- The middle gear in a toy's wheel drive. It passes 1.6 mN m in normal running, and must slip, either way round, before 20 mN m when a child holds the wheel.
- Driven by a nylon pinion of 10 teeth, module 0.5, profile shift +0.35, on an axle 10.5 mm away. The ratio wanted is 3.2.
- It sits on a second nylon pinion and drives it. From a shoulder 9.4 mm across, that pinion has six flats, 7.1 mm across, on a 7.9 mm round, for 1.1 mm; then a plain 3.7 mm pilot up to 2 mm from the shoulder.
- Room: 2.2 mm from the shoulder to the housing, and a radius of 9 mm.
- Greased once, never serviced.
- 200,000 a year.

A ratio of 3.2 from 10 teeth gives 32. The small pinion's shift of +0.35 is matched by -0.35 here, which keeps the axles at 10.5 mm. The gear is 2 mm thick and 16.7 mm across.

There is no room for a separate clutch, so the gear contains it. Two curved arms, 1 mm thick, are cut free inside the teeth, and a round nose near each tip presses on one of the pinion's flats. To slip, a nose must climb 0.4 mm from flat to corner. The arms point opposite ways round, so the clutch lets go alike in both directions. I estimate 7 mN m greased and 12 at most dry, to be tested.

The arms cannot also centre the gear. A bridge 0.8 mm thick between them does that, with a 3.78 mm bore on the pilot.

Acetal, injection moulded, springs back after bending and runs well on nylon.

The part in FreeCAD (millimetres):

```python
"""Second gear, with its axle along z: the shoulder of the pinion it sits on is at z = 6, and the housing at z = 8.2."""

import math
import FreeCAD as App
import Part
from FreeCAD import Vector

play = 0.1  # on each side of a moulded fit
module = 0.5
worm_r = 2.5
worm_wheel_teeth = 20
first_pinion_teeth = 10
second_teeth = 32
pinion_shift = 0.35
backlash = 0.1
second_w = 2
first_y = worm_r + module * worm_wheel_teeth / 2
mesh_angle = math.degrees(math.acos(first_y / (module * (first_pinion_teeth + second_teeth) / 2)))
clutch_r, flats, flat_depth, nose_r = 3.95, 6, 0.4, 2
arm_t, arm_slot, arm_angles = 1, 1.05, (35.5, 165)
pilot_d, pilot_play, spider_t, spider_w = 3.7, 0.08, 0.8, 2  # the gear's own bearing on the pinion
gear_end = 8


def polar(radius, degrees):
    return Vector(radius * math.cos(math.radians(degrees)), radius * math.sin(math.radians(degrees)), 0)


def gear_outline(m, teeth, tooth_at=0.0, shift=0.0, thinner=0.0, addendum=1.0, dedendum=1.25):
    """Involute teeth of 20 degrees, one of them centred on the angle tooth_at."""
    angle, r = math.radians(20), m * teeth / 2
    base, tip, root = r * math.cos(angle), r + m * (addendum + shift), r - m * (dedendum - shift)
    start = max(base, root)
    middle = (start + tip) / 2

    def involute(a):
        return math.tan(a) - a

    def point(k, side, radius):
        half = (math.pi / 2 + 2 * shift * math.tan(angle)) / teeth - thinner / (2 * r) + involute(angle) - involute(math.acos(base / max(radius, base)))
        turn = math.radians(tooth_at) + 2 * math.pi * (k % teeth) / teeth + side * half
        return Vector(radius * math.cos(turn), radius * math.sin(turn), 0)

    edges = []
    for k in range(teeth):
        if root < base:
            edges.append(Part.LineSegment(point(k, -1, root), point(k, -1, base)).toShape())
        edges.append(Part.Arc(point(k, -1, start), point(k, -1, middle), point(k, -1, tip)).toShape())
        edges.append(Part.LineSegment(point(k, -1, tip), point(k, 1, tip)).toShape())
        edges.append(Part.Arc(point(k, 1, tip), point(k, 1, middle), point(k, 1, start)).toShape())
        if root < base:
            edges.append(Part.LineSegment(point(k, 1, base), point(k, 1, root)).toShape())
        edges.append(Part.LineSegment(point(k, 1, root), point(k + 1, -1, root)).toShape())
    return Part.Face(Part.Wire(edges))


# Two spring arms, one bent each way, press their round noses on the flats of the pinion that the gear sits on
slot_r = clutch_r + play + arm_t + arm_slot / 2
origin, axle = Vector(0, 0, 0), Vector(0, 0, 1)
first, last = arm_angles
middle = (first + last) / 2
inner, outer = slot_r - arm_slot / 2, slot_r + arm_slot / 2
arc = Part.Wire([
    Part.Arc(polar(outer, first), polar(outer, middle), polar(outer, last)).toShape(),
    Part.Arc(polar(outer, last), polar(slot_r, last) + polar(arm_slot / 2, last + 90), polar(inner, last)).toShape(),
    Part.Arc(polar(inner, last), polar(inner, middle), polar(inner, first)).toShape(),
    Part.Arc(polar(inner, first), polar(slot_r, first) + polar(arm_slot / 2, first - 90), polar(outer, first)).toShape(),
])
slot_w = arm_slot + 0.02
entry = Part.makeBox(slot_r, slot_w, second_w, Vector(0, -slot_w / 2, 0)).rotated(origin, axle, first)
slot = Part.Face(arc).extrude(Vector(0, 0, second_w)).fuse(entry)

# The seam of the round room falls in a slot
room = Part.makeCylinder(clutch_r + play, second_w).rotated(origin, axle, first)
for nose_angle in (-360 / flats, 360 / flats):
    room = room.cut(Part.makeCylinder(nose_r, second_w, polar(clutch_r - flat_depth + nose_r - 0.04, nose_angle)))
room = room.multiFuse([slot, slot.mirror(origin, Vector(0, 1, 0))]).removeSplitter()

outline = gear_outline(module, second_teeth, mesh_angle + 180 / second_teeth, -pinion_shift, backlash)
gear = outline.extrude(Vector(0, 0, second_w)).cut(room).translated(Vector(0, 0, gear_end - second_w))

# A spider between the arms centres it on the pinion's pilot
spider_z = gear_end - spider_t
spider_l = 2 * clutch_r + 1
spider = Part.makeCylinder(pilot_d / 2 + spider_t, spider_t, Vector(0, 0, spider_z))
spider = spider.fuse(Part.makeBox(spider_l, spider_w, spider_t, Vector(-spider_l / 2, -spider_w / 2, spider_z)))
spider = spider.cut(Part.makeCylinder((pilot_d + pilot_play) / 2, spider_t, Vector(0, 0, spider_z)))

result = gear.fuse(spider).removeSplitter()
Part.show(result)
```
